A thumb-operated slider must hold a pair of sprung snips shut. Datum: pivot, on the centre line between the closed handles; x to the tail, y across the handles, z through their thickness.

The lower handle has a T-rail. Its flange is 4.4 mm wide and lies 1.5 to 2.6 mm off the centre line; the web behind it is 2.6 mm wide. The rail runs from x = 33 to a post at 47.8, with a stop pip in front that ends at x = 34.3. Dimples 0.2 mm deep in the web's sides sit at x = 38.2 and 43.8. The upper handle mirrors the flange, but only from x = 33 to 39.3, on a 1.6 mm web that must pass freely when unlocked.

Both handles are recessed to 5.05 mm off the centre line. Stay within 6 mm of mid-plane in z. The handles pull apart with 8 N. The thumb, left or right, gives 10 N at most. Outdoors, with sap. 200,000 a year.

The part slides, snaps on and must spring back, so it is moulded in acetal. Its section is an H: two cheeks joined by a 0.8 mm web that flexes, with four lips that reach behind the two flanges.

The lips stand 3 mm apart and overlap each flange by 0.7 mm a side. Locked, they bear on about 3.6 mm of the short flange: 8 / (2 x 3.6 x 0.7) = 1.6 MPa. Lead-ins help the lips snap over the rail, and ramps at their ends guide them onto the catch.

A length of 8 mm puts the centre at x = 43.8 against the post and leaves 5.6 mm of travel to the pip. Unlocked, the front end stands 0.5 mm behind the upper flange.

Each lip has a nib. Those on the rail rest free in the dimples at both ends and spring 0.15 mm aside between them. I expect them to take 3 to 6 N at the thumb, to be tested. Both cheeks carry three ribs, so either thumb finds hold. Height is 9.5 mm, inside the 10.1 mm recess.

The part in FreeCAD (millimetres):

```python
"""Lock slider, drawn about its own centre, which lies at x = 43.8 from the pivot when unlocked."""

import math
import FreeCAD as App
import Part
from FreeCAD import Vector

DRAFT = 1
HALF = 5.5  # half the thickness of a handle
PLAY = 0.2
FLANGE_Y = 1.5
FLANGE_T = 1.1
FLANGE_HALF = 2.2
RAIL_HALF = 1.3
DETENT_R, DETENT_H = 3, 0.15  # a nib on each lip springs aside by this much on the rail: 3 to 6 N at the thumb
SLIDER_L = 8
SLIDER_H = 9.5
SLIDER_R = 2.2
SLIDER_IN, SLIDER_WALL, SLIDER_WEB, SLIDER_CROWN, LIP_LAND = 3.3, 1.2, 0.8, 0.4, 0.4
RAMP_L, RAMP_H = 1.5, 0.5
RIB_W, RIB_H, RIB_PITCH, RIB_LENGTHS = 1, 0.45, 1.9, (5.8, 6.8, 5.8)
HOOK_Y = FLANGE_Y + FLANGE_T

ORIGIN = Vector(0, 0, 0)
X, Y, Z = Vector(1, 0, 0), Vector(0, 1, 0), Vector(0, 0, 1)

top, outer, web = SLIDER_H / 2, SLIDER_IN + SLIDER_WALL, SLIDER_WEB / 2
lip_y, lip_z = HOOK_Y + PLAY, RAIL_HALF - 2 * DETENT_H

# the crown's arc leaves the middle at the draft angle; bulge is its sagitta over half its chord
bulge = math.tan((math.atan2(SLIDER_CROWN, top) - math.radians(DRAFT)) / 2)
crown_mid = Vector(-SLIDER_L / 2, (top + bulge * SLIDER_CROWN) / 2, outer + (SLIDER_CROWN + bulge * top) / 2)

# an H with four lips, each with a lead-in
points = [
    Vector(-SLIDER_L / 2, y, z)
    for y, z in [(0, outer + SLIDER_CROWN), (0, 0), (web, 0), (web, SLIDER_IN), (lip_y, SLIDER_IN), (lip_y, lip_z),
                 (lip_y + LIP_LAND, lip_z), (top, FLANGE_HALF + PLAY), (top, outer)]
]
crown = Part.Arc(points[-1], crown_mid, points[0]).toShape()
profile = Part.Wire(Part.makePolygon(points).Edges + [crown])
slider = Part.Face(profile).extrude(Vector(SLIDER_L, 0, 0))
inner_corners = [
    e for e in slider.Edges if abs(e.CenterOfMass.x) < 1 and abs(e.CenterOfMass.z - SLIDER_IN) < 0.1
]
slider = slider.makeFillet(0.6, inner_corners)
slider = slider.fuse(slider.mirror(ORIGIN, Y)).removeSplitter()
slider = slider.fuse(slider.mirror(ORIGIN, Z)).removeSplitter()

outline = Part.makeBox(SLIDER_L, SLIDER_H, 2 * HALF, Vector(-SLIDER_L / 2, -top, -HALF))
outline = outline.makeFillet(SLIDER_R, [e for e in outline.Edges if abs(e.CenterOfMass.z) < 0.01])
slider = slider.common(outline).removeSplitter()
rim = [
    e for e in slider.Edges
    if min(abs(v.Z) for v in e.Vertexes) > outer - 0.01 and abs(e.CenterOfMass.y) > 0.01
]
slider = slider.makeFillet(0.5, rim)

# the lips guide over their whole length, with the detent's nib in the middle
nib_z = RAIL_HALF - DETENT_H + DETENT_R
nibs = [Part.makeCylinder(DETENT_R, 4 * top, Vector(0, -2 * top, z), Y) for z in (-nib_z, nib_z)]
for y in (-FLANGE_Y - top, FLANGE_Y):
    guide = Part.makeBox(
        SLIDER_L + 1, top, 2 * (RAIL_HALF + PLAY), Vector(-(SLIDER_L + 1) / 2, y, -RAIL_HALF - PLAY)
    )
    for nib in nibs:
        guide = guide.cut(nib)
    slider = slider.cut(guide)

# the lips' ends ramp onto the catch
ramp_z = FLANGE_HALF + 2 * PLAY
triangle = Part.makePolygon([
    Vector(SLIDER_L / 2 - RAMP_L, lip_y, -ramp_z),
    Vector(SLIDER_L / 2, lip_y, -ramp_z),
    Vector(SLIDER_L / 2, lip_y + RAMP_H, -ramp_z),
    Vector(SLIDER_L / 2 - RAMP_L, lip_y, -ramp_z),
])
ramp = Part.Face(triangle).extrude(Vector(0, 0, 2 * ramp_z))
for tool in (ramp, ramp.mirror(ORIGIN, X)):
    slider = slider.cut(tool).cut(tool.mirror(ORIGIN, Y))

ribs = []
for k, length in enumerate(RIB_LENGTHS, -1):
    x, r = k * RIB_PITCH, RIB_W / 2
    s = length / 2 - r
    slot = Part.Wire([
        Part.LineSegment(Vector(x + r, -s, outer), Vector(x + r, s, outer)).toShape(),
        Part.Arc(Vector(x + r, s, outer), Vector(x, s + r, outer), Vector(x - r, s, outer)).toShape(),
        Part.LineSegment(Vector(x - r, s, outer), Vector(x - r, -s, outer)).toShape(),
        Part.Arc(Vector(x - r, -s, outer), Vector(x, -s - r, outer), Vector(x + r, -s, outer)).toShape(),
    ])
    rib = Part.Face(slot).extrude(Vector(0, 0, SLIDER_CROWN + RIB_H))
    rib = rib.makeFillet(0.4, max(rib.Faces, key=lambda f: f.CenterOfMass.z).Edges)
    ribs += [rib, rib.mirror(ORIGIN, Z)]

result = slider.multiFuse(ribs).removeSplitter()
Part.show(result)
```
